Hands and clothes rub over the upper rim of a drawer side every day, and the sawn board there is raw.

- The rim is flat, 18 mm wide and 450 mm long, at height 129 mm on the drawer.
- The finished rim may not be higher than 131 mm.
- The cover must lie flush with both faces of the board, and have no sharp edge.
- It matches the beige board and stays on in a dry, heated bedroom.
- Each wardrobe has four such rims, which makes 6,000 a year.

A strip of ABS, 1 mm thick, covers the raw edge and comes coloured through, so a scratch does not show a different core. Paint would need sealing and sanding on the porous edge of the board.

The thickness is set by the rounding. Both outer corners get a 0.8 mm radius, which takes the sharpness off and still leaves 0.2 mm of straight side above the glue line. A much thinner band could not hold that radius.

The strip is glued on and trimmed flush with the board, 18 mm wide and 450 mm long. It brings the rim to 130 mm.

The model, in FreeCAD:

```python
"""Drawer side edging."""

import FreeCAD as App
import Part
from FreeCAD import Vector

BOARD = 18
EDGING_T, EDGING_R = 1, 0.8  # ABS band on the edges that are seen or touched
BOX_L = 450

length = BOX_L

# Trimmed flush with both faces of the board, and rounded. y = 0 is its outer face.
band = Part.makeBox(BOARD, EDGING_T, length, Vector(-BOARD / 2, 0, -length / 2))
outer_edges = [
    e
    for e in band.Edges
    if abs(e.CenterOfMass.y) < 1e-6 and abs(e.CenterOfMass.z) < 1e-6
]
result = band.makeFillet(EDGING_R, outer_edges)

Part.show(result)
```
